- Second reduction stage of a robot's drive wheel, in a closed, greased case.
- Datum: axle axis, z outward from the motor's face.
- Pinion: sintered steel, 20 teeth, module 1, 20° pressure angle, at z 7.5 to 15.5, on centres of 34 mm.
- Axle: 10 mm shoulder between two bearings, whose faces stand at z 3 and z 21.
- Drive to the axle: a steel cross pin, 2.5 × 16, through the shoulder at z 6.25.
- Torque 2.2 N m, with peaks of 3 N m, in both directions; 58 rpm.
- It should run quietly in a living room.
- Needed: 40,000 a year.

Centres of 34 mm with a 20-tooth pinion give 48 teeth. Acetal runs quietly against steel and is moulded with its teeth finished.

At 2.2 N m the tooth force is 2.2 / 0.024 = 92 N. With a form factor of 0.4 that bends a tooth 7.75 mm wide at 92 / (7.75 × 0.4) = 30 MPa, or 40 MPa at the peak. The sum holds for rounded roots, and in sharp ones a load that reverses starts cracks. So the roots have a radius of 0.3 mm. It ends 23.0 mm from the axis, and the pinion's tips touch the flanks only from 23.3 mm outward.

The gear is not pressed on. Its bore floats on the shoulder, and its hub, 17.7 mm long, keeps it upright between the bearings. The bore is 10.05 mm at the outer end and 10.10 mm at the inner end, so the tooth force can lean the gear by only 0.025 / 17.3, or 0.08°, which is 0.01 mm across the teeth. A draft that opened the inner end to 10.35 mm would let it lean by 0.15 / 17.3, or 0.5°. That is 0.07 mm across the teeth, which would then carry mostly at one end. So little draft takes a polished core, and an ejector sleeve that pushes on the hub.

The pin sits in a round hole of 2.54 mm through both sides of the hub, and is driven in from the side once the gear is on the axle. Each side of the pin bears on about 3 mm of hub, with 2.2 / 0.013 = 169 N. The hole wraps the pin: 169 N on 3 × 2.5 = 7.5 mm² is 23 MPa, or 31 MPa at the peak. A slot, open at the inner end, would let the gear slide on over the pin, but its walls are flat, and a round pin touches them only along a line. With a modulus of 3100 MPa for acetal, the pressure there would be √(169 × 3100 / (π × 3 × 1.25)) = 211 MPa, about twice what acetal stands in such a contact. The pin would sink in, and the wheel would knock whenever it reverses.

The pin reaches up to z 7.5, where the pinion starts. The gear's teeth start at z 7.75, so that the pin passes under them. The hole is drilled and deburred after moulding, since a core for it would leave the mould only 0.23 mm of steel under the teeth.

A 3 mm web in the middle of the teeth joins hub and rim. The mould fills from a ring at the bore, which keeps the gear round.

The model, in build123d:

```python
"""Wheel gear. It floats on the axle's shoulder, between the bearings; the cross pin, driven in through its hub, carries the torque."""

import math
from build123d import *

WALL = 3
MODULE = 1
GEAR_TEETH = 48
GEAR_W = 7.75
TOOTH_ROOT = 0.3
BACKLASH = 0.16
CASE_H = 21
GEAR_Z = 7.75  # the cross pin passes under the teeth
SHOULDER_D = 10
END_PLAY = 0.2
CROSS_PIN_D = 2.5
CROSS_PIN_L = 16
CROSS_PIN_Z = 6.25
SHOULDERS_Z, GEAR_TOP, GEAR_BORE = (WALL + END_PLAY, CASE_H), CASE_H - END_PLAY / 2, SHOULDER_D + 0.05


def polar(r, degrees):
    return r * math.cos(math.radians(degrees)), r * math.sin(math.radians(degrees))


def outline(points):
    """A face through (x, y) or (x, y, corner radius)."""
    corners = []
    for a, b, c in zip([points[-1], *points], points, [*points[1:], points[0]]):
        here = Vector(b[:2])
        if len(b) < 3 or b[2] <= 0:
            corners.append([here])
            continue
        u, v = (Vector(a[:2]) - here).normalized(), (Vector(c[:2]) - here).normalized()
        half = math.radians(u.get_angle(v)) / 2
        reach = b[2] / math.tan(half)
        corners.append([here + u * reach, here + (u + v).normalized() * (b[2] / math.sin(half) - b[2]), here + v * reach])
    edges = []
    for this, following in zip(corners, [*corners[1:], corners[0]]):
        edges += [Edge.make_three_point_arc(*this)] if len(this) == 3 else []
        edges += [Edge.make_line(this[-1], following[0])] if (this[-1] - following[0]).length > 1e-6 else []
    return Face(Wire(edges))


def profile(points):
    return Plane.XZ * outline(points)


def teeth(count):
    """Involute teeth of 20 degrees, one of them on +x."""
    pitch = MODULE * count / 2
    base, root, tip = pitch * math.cos(math.radians(20)), pitch - 1.25 * MODULE, pitch + MODULE
    involute = lambda r: math.tan(math.acos(min(base / r, 1))) - math.acos(min(base / r, 1))
    half = lambda r: math.degrees((math.pi * MODULE - BACKLASH) / 4 / pitch + involute(pitch) - involute(r))
    step, edges = 360 / count, []
    for k in range(count):
        flanks = [[polar(r, k * step + s * half(r)) for r in (max(base, root), pitch, tip)] for s in (-1, 1)]
        feet = [polar(root, k * step + s * half(root)) for s in (-1, 1)]
        edges += [Edge.make_three_point_arc(*f) for f in flanks] + [Edge.make_line(flanks[0][2], flanks[1][2])]
        edges += [Edge.make_line(foot, f[0]) for foot, f in zip(feet, flanks) if base > root]
        edges.append(Edge.make_line(feet[1], polar(root, (k + 1) * step - half(root))))
    return Face(Wire(edges))


low, high, bore, rim = SHOULDERS_Z[0], GEAR_TOP, GEAR_BORE / 2, MODULE * GEAR_TEETH / 2 - 3.8
with BuildPart() as gear:
    extrude(Pos(0, 0, GEAR_Z) * teeth(GEAR_TEETH), GEAR_W, dir=(0, 0, 1))
    roots = [edge for edge in gear.edges().filter_by(Axis.Z) if math.hypot(edge.center().X, edge.center().Y) < MODULE * GEAR_TEETH / 2]
    fillet(roots, TOOTH_ROOT)  # in sharp roots, a load that reverses starts cracks
    with Locations((0, 0, GEAR_Z), (0, 0, GEAR_Z + GEAR_W)):
        Cylinder(rim, GEAR_W - WALL, mode=Mode.SUBTRACT)
    middle = GEAR_Z + GEAR_W / 2
    revolve(profile([(0, low), (6.2, low), (8.1, low + 1), (8.2, middle), (8.1, high - 1), (6.2, high), (0, high)]), Axis.Z)
    revolve(profile([(0, low), (bore + 0.5, low), (bore + 0.025, low + 0.4), (bore, high), (0, high)]), Axis.Z, mode=Mode.SUBTRACT)
    with Locations((0, 0, CROSS_PIN_Z)):  # drilled after moulding; it wraps the pin
        Cylinder((CROSS_PIN_D + 0.04) / 2, CROSS_PIN_L + 2, rotation=(90, 0, 0), mode=Mode.SUBTRACT)

result = gear.part
```
